When a robot's turret reaches the end of its turn, this pin under the turret pushes a steel lever on the base until the lever meets its post. The pin stands in a 32 mm bore, 30 mm deep, in the turret's flat underside, with an M8 thread in the bore's floor. Measured down from that underside, the lever lies between 11 and 26 mm, and the base's surface follows at 26 mm. At the drive's peak torque the lever presses on the pin with 25 kN from the side; in a crash it folds at 40 kN, and the pin must outlast it. Oil mist reaches the place. The yearly need is 120.

The load is pure side force on a short cantilever, so the bore should carry it and the screw should only keep the pin in. I turn a plain 32 mm pin, 54 mm long and 0.04 mm under its bore: 30 mm sit in the turret and 24 mm stand out. It overlaps the lever by 13 mm and clears the base by 2 mm.

The lever's force acts about 17 mm below the turret. At 40 kN that is 700 Nm on a section of 3,200 mm³, or 220 MPa. Mild steel would be near its yield there; 42CrMo4 has ample reserve.

An M8 screw goes through a 9 mm hole, its head sunk in a 15 mm counterbore 10 mm deep. That leaves the head 2 mm below the end, where it can't scrape the base. The wider bore starts 14 mm out, clear of the highest bending. Zinc keeps off rust.

CAD program (FreeCAD, mm):

```python
"""Stop bush."""

import FreeCAD as App
import Part
from FreeCAD import Vector

Z = Vector(0, 0, 1)
ORIGIN = Vector(0, 0, 0)

EDGE = 0.5
PLAY = 0.04
CLEAR = {3: 3.4, 4: 4.5, 5: 5.5, 6: 6.6, 8: 9, 10: 11, 12: 13.5, 16: 17.5, 20: 22}
STOP_PIN, STOP_SEAT, STOP_GRIP = 32, 30, 44  # a screw's head bears so far above its seat's floor

start, end = -STOP_SEAT, 24
seat = STOP_GRIP - STOP_SEAT
outside = (STOP_PIN - PLAY) / 2
hole = CLEAR[8] / 2
head = 15 / 2

# Half the section (radius, height), with each standing edge chamfered
profile = [
    (hole + EDGE, start),
    (hole, start + EDGE),
    (hole, seat - EDGE),
    (hole + EDGE, seat),
    (head, seat),
    (head, end - EDGE),
    (head + EDGE, end),
    (outside - EDGE, end),
    (outside, end - EDGE),
    (outside, start + EDGE),
    (outside - EDGE, start),
]
points = [Vector(r, 0, z) for r, z in profile]
piece = Part.Face(Part.makePolygon(points + points[:1])).revolve(ORIGIN, Z, 360)

result = piece
Part.show(result)
```
